A robot's head tilts between the two arms of a yoke. A servo holds and drives it on one side; this part is the axle on the other.

Distances run outward from the arm's outer face, along the tilt axis.
- The arm is 4 mm thick and tapped M4 right through on the axis.
- A flanged bearing, 8 × 16 × 5 mm, sits in the head's cradle, with its inner ring between 1.1 and 6.1 mm. That ring is 10.6 mm across.
- The servo fixes the head sideways, so the bearing must be free to settle along the axle.
- It has to go in from outside, after the cradle is in place.
- Load: up to 150 N across the axis, when a guest shoves the head at its edge; ±15° of slow tilting.
- 150 a year.

Since it goes in last and from outside, I make it a headed sleeve that one M4 screw clamps to the arm.

The shank is 7.99 mm (+0/−0.01 when blackened), an easy fit in the bearing, whose bore may be as small as 7.992 mm, and 7 mm long. That leaves 1.1 mm between bearing and arm and 0.9 mm under the head, so the servo alone decides where the head sits. The pin's own head is 10 mm across, smaller than the inner ring, and so can't rub on the outer one.

With a 5 mm thick head the pin is 12 mm long, and a standard 16 mm screw engages the arm's full 4 mm. The 4.5 mm bore leaves a wall of 1.7 mm in the shank, a section modulus of 45 mm³. The load acts 3.6 mm from the arm: 150 × 3.6 / 45 = 12 MPa. It is turned from C45 bar, drilled, parted off, faced and blackened.

The part in build123d (millimetres):

```python
"""Idler pin. z = 0 lies under its head, and z runs toward the arm, whose outer face is at z = 7."""

from build123d import *

CLEAR = {3: 3.4, 4: 4.5, 5: 5.5, 6: 6.6, 8: 9}  # ISO 273 clearance holes
EDGE = 0.3
IDLER_D = 8
IDLER_L = 7
IDLER_HEAD = (10, 5)
IDLER_SHANK = IDLER_D - 0.01


def lathe_section(points):
    """Half the section of a turned piece, from its (radius, z) corners."""
    return Plane.XZ * Face(Wire.make_polygon(points))


r, bore, (head, head_t) = IDLER_SHANK / 2, CLEAR[4] / 2, IDLER_HEAD
with BuildPart() as pin:
    revolve(lathe_section([(bore, -head_t), (head / 2, -head_t), (head / 2, 0), (r, 0), (r, IDLER_L - EDGE), (r - EDGE, IDLER_L), (bore, IDLER_L)]))

result = pin.part
```
